Ten needles on a swinging shaft each puff one seed forward. This part catches the seeds and guides them down into ten tubes.

- Datum: x = 0 and z = 0 on the tubes' row, 13 mm above their lower ends; y from the row's middle.
- Tubes: 12 mm outside, 10 mm bore, 20 mm long, pressed in; 27.5 mm pitch.
- Shaft axis at x -43, z +46. Needle tips swing at 43 mm radius, up from straight down, and stop 25° below level towards +x. They blow along their own line, at about 1 m/s.
- Keep at least 4 mm from the tips' arc.
- A seed trough ends at x -12.5.
- Mounting face at x +10, with M4 screws at y ±110, z 13.
- Seeds mustn't bounce out or lodge; it is washed often.
- 20 a year.

The seed arrives 25° below level. An upright wall would throw it back at the needle, so each mouth leans 25° towards its needle. The far wall then overhangs, and a seed that glances off it leaves within 25° of straight down.

Each mouth is a 16 mm bore with a round bottom, centred 15 mm up, that runs into a 10 mm throat. The tubes press into seats of 11.9 mm, 7 mm deep, and their bore matches the throat, so there is no ledge for seed to lodge on.

The block is 20 x 30 mm and 286 mm long. A bevel, 30° from upright, cuts its front away and stays 5 mm off the tips' arc. The mouths open on that bevel.

The M4 threads at y ±110 fall midway between two funnels, where 11.5 mm of material is left between the mouths. Acetal is smooth, washable and quick to mill, and it grips the pressed tubes. At 20 a year, milling from bar needs no mould.

CAD program (CadQuery, mm):

```python
"""Funnel block. The bevel lets the needles swing up with their seed. Each mouth leans toward its needle, so that its far wall is a hood which turns the blown seed down the throat."""

import math
import cadquery as cq

PITCH = {3: 0.5, 4: 0.7, 5: 0.8, 6: 1.0}
TAP_DRILL = {3: 2.5, 4: 3.3, 5: 4.2, 6: 5.0}
SHAFT_X = -61
SHAFT_Z = 199
PORTS = 12
CELL = 27.5
NEEDLE_R = 43
PORT_YS = [(k - (PORTS - 1) / 2) * CELL for k in range(PORTS)]
CELL_YS = PORT_YS[1:-1]
FUNNEL_X, FUNNEL_W, FUNNEL_L, FUNNEL_LOW, FUNNEL_H = -18, 20, 286, 153, 30
SEED_ROOM, BEVEL_ANGLE = 5, 30  # the bevel stands this far off the needles' tips, and leans this much from upright
MOUTH_D, MOUTH_Z, MOUTH_LEAN, THROAT_D, FUNNEL_SCREW_Y, FUNNEL_SCREW_Z = 16, 15, 25, 10, 4 * CELL, 13
DROP_SEAT = 7
DROP_SEAT_D = 11.9


def tapped(m, depth):
    """A hole with a coarse thread, from the origin toward -x; it is drilled three pitches deeper."""
    drill_r = TAP_DRILL[m] / 2
    drilled = depth + 3 * PITCH[m]
    return (
        cq.Workplane("XY")
        .polyline([
            (0, 0),
            (0, m / 2),
            (-depth, m / 2),
            (-depth, drill_r),
            (-drilled, drill_r),
            (-drilled - 0.6 * drill_r, 0),
        ])
        .close()
        .revolve(360, (0, 0), (1, 0))
    )


BEVEL_SLOPE = math.tan(math.radians(BEVEL_ANGLE))
BEVEL_SPOT_X = SHAFT_X + (NEEDLE_R + SEED_ROOM) * math.cos(math.radians(BEVEL_ANGLE)) - FUNNEL_X
BEVEL_SPOT_Z = SHAFT_Z - (NEEDLE_R + SEED_ROOM) * math.sin(math.radians(BEVEL_ANGLE)) - FUNNEL_LOW
BEVEL_TOP = BEVEL_SPOT_X + (FUNNEL_H - BEVEL_SPOT_Z) * BEVEL_SLOPE
BEVEL_LOW = BEVEL_SPOT_Z - (BEVEL_SPOT_X + FUNNEL_W / 2) / BEVEL_SLOPE

w = FUNNEL_W / 2
part = (
    cq.Workplane("XZ")
    .polyline([(-w, 0), (w, 0), (w, FUNNEL_H), (BEVEL_TOP, FUNNEL_H), (-w, BEVEL_LOW)])
    .close()
    .extrude(FUNNEL_L / 2, both=True)
)

# a round-bottomed mouth, leaning toward -x
r = MOUTH_D / 2
mouth = (
    cq.Workplane("XZ")
    .moveTo(0, -r)
    .threePointArc((r * math.sqrt(0.5), -r * math.sqrt(0.5)), (r, 0))
    .lineTo(r, FUNNEL_H)
    .lineTo(0, FUNNEL_H)
    .close()
    .revolve(360, (0, 0), (0, 1))
    .rotate((0, 0, 0), (0, 1, 0), -MOUTH_LEAN)
    .translate((0, 0, MOUTH_Z))
)

# the throat, with the chamfered drop seat below it
throat = (
    cq.Workplane("XZ")
    .polyline([
        (0, 0),
        ((DROP_SEAT_D + 1) / 2, 0),
        (DROP_SEAT_D / 2, 0.5),
        (DROP_SEAT_D / 2, DROP_SEAT),
        (THROAT_D / 2, DROP_SEAT),
        (THROAT_D / 2, MOUTH_Z),
        (0, MOUTH_Z),
    ])
    .close()
    .revolve(360, (0, 0), (0, 1))
)

for y in CELL_YS:
    part = part.cut(mouth.translate((0, y, 0))).cut(throat.translate((0, y, 0)))

for s in (-1, 1):
    part = part.cut(tapped(4, 11).translate((w, s * FUNNEL_SCREW_Y, FUNNEL_SCREW_Z)))

result = part
```
